Between squeezes of a ratcheting duct cutter, this pawl keeps the blade from springing back. It turns on a 6 mm shaft, 51.5 mm from the blade's pivot, inside a handle channel 12.9 mm wide. The blade is 2.8 mm thick and has teeth at 6.6° pitch, 47 mm in tip radius, with gullets of 1 mm radius. The squeezed duct can push back with up to 2,500 N. A torsion spring of 0.8 mm wire, 8 mm outside and 4 mm long, sits round the shaft and presses the pawl to the teeth with one leg. When the handle is pulled wide open, its back wall, 6.2 mm from the shaft's axis, has to lift the pawl clear. The tool is greased but not sealed; 20,000 a year.

Folding a strip into a U gives two bearings on the shaft, room for the spring between them and a solid web for the nose, all from one progressive die. I use C45, 1.9 mm thick, hardened to about 50 HRC and blackened. The bends have an inside radius of 2.85 mm, 1.5 times the thickness, so the strip doesn't crack.

The middle 4.4 mm of the web's front edge is ground to a half round of 0.95 mm radius, which seats in the 1 mm gullets. Under 2,500 N it bears 2,500/(2.8 × 1.9) = 470 MPa. Each 6.2 mm shaft hole sees 1,250/(6 × 1.9) = 110 MPa.

The cheeks are 8.2 mm apart inside, which clears the spring's 4 mm, and 12.0 mm outside, which leaves 0.9 mm in the channel. Behind the shaft they run on into tails that the handle's wall can catch. A notch 2.3 mm wide in the web's rear edge holds the spring's leg.

The part in OpenSCAD (millimetres):

```openscad
/*
Holding pawl.

x = 0 is at the nose's tip, y = 0 midway between the cheeks and z = 0 on the web's inner face.
The shaft's axis runs along y at x = -15.2, z = 6.9.
*/

$fn = 96;
eps = 0.01;

HINGE_D = 6;
PAWL_T = 1.9;
PAWL_BEND_R = 2.85;
PAWL_PLAY = 0.2;
PAWL_NOSE = 4.4;
LEG_NOTCH = 2.3;

inside = 8.2;
web = 10;
pin = [-15.2, 6.9];
pin_d = HINGE_D;
cheek = [
    [-4.1, 8.4, 1], [-13.5, 12.7, 8], [-22, 13.6, 1], [-23.4, 10.8, 0.8],
    [-20.4, 9, 0.8], [-20.4, 1.8, 4.5], [-11.5, 1.8, 1]
];

half = inside / 2;
outer = half + PAWL_T;
flat = half - PAWL_BEND_R;

// a pawl's cheek, from where its bend ends; it dips into the bend by eps
cheek_corners = concat(
    [
        [-web, PAWL_BEND_R, 0], [-web, PAWL_BEND_R - eps, 0],
        [0, PAWL_BEND_R - eps, 0], [0, PAWL_BEND_R, 0]
    ],
    cheek
);

function xz(c) = [c[0], c[1]];

// the points that round corner p, on the way from a to b
function round_corner(a, p, b, r) =
    r == 0 ? [p] :
    let (
        d = (p - a) / norm(p - a),
        e = (b - p) / norm(b - p),
        turn = atan2(d[0] * e[1] - d[1] * e[0], d * e),
        side = sign(turn),
        centre = p - d * r * tan(abs(turn) / 2) + side * r * [-d[1], d[0]],
        start = atan2(d[1], d[0]) - 90 * side,
        steps = ceil(abs(turn) * $fn / 360)
    )
    [for (i = [0 : steps])
        centre + r * [cos(start + turn * i / steps), sin(start + turn * i / steps)]];

// a plate from corners [x, z, radius], its outer face at y
module outline(corners, y) {
    n = len(corners);
    translate([0, y, 0])
        rotate([90, 0, 0])
            linear_extrude(PAWL_T)
                polygon([
                    for (i = [0 : n - 1])
                        for (point = round_corner(
                            xz(corners[(i + n - 1) % n]),
                            xz(corners[i]),
                            xz(corners[(i + 1) % n]),
                            corners[i][2]
                        )) point
                ]);
}

module bend(r) {
    hull()
        for (y = [-flat, flat])
            translate([y, PAWL_BEND_R]) circle(r);
}

module channel() {
    translate([-web, 0, 0])
        rotate([90, 0, 90])
            linear_extrude(web)
                difference() {
                    bend(PAWL_BEND_R + PAWL_T);
                    bend(PAWL_BEND_R);
                    translate([-outer - eps, PAWL_BEND_R])
                        square([2 * (outer + eps), outer]);
                }
}

module notch() {
    translate([-web, 0, -PAWL_T - eps])
        linear_extrude(PAWL_T + 2 * eps)
            hull()
                for (x = [-LEG_NOTCH / 2, LEG_NOTCH / 2])
                    translate([x, 0]) circle(d = LEG_NOTCH);
}

module nose() {
    translate([-PAWL_T / 2, 0, -PAWL_T / 2])
        rotate([90, 0, 0])
            cylinder(d = PAWL_T, h = 2 * PAWL_NOSE, center = true);
}

module around_nose() {
    difference() {
        translate([0, 0, -PAWL_T / 2])
            cube([PAWL_T, PAWL_NOSE, 2 * PAWL_T], center = true);
        nose();
    }
}

module pawl() {
    difference() {
        union() {
            difference() {
                channel();
                // the spring's leg hooks through this notch
                notch();
                around_nose();
            }
            outline(cheek_corners, outer);
            mirror([0, 1, 0]) outline(cheek_corners, outer);
        }

        // bore
        translate([pin[0], 0, pin[1]])
            rotate([90, 0, 0])
                cylinder(d = pin_d + PAWL_PLAY, h = 4 * outer, center = true);
    }
}

pawl();
```
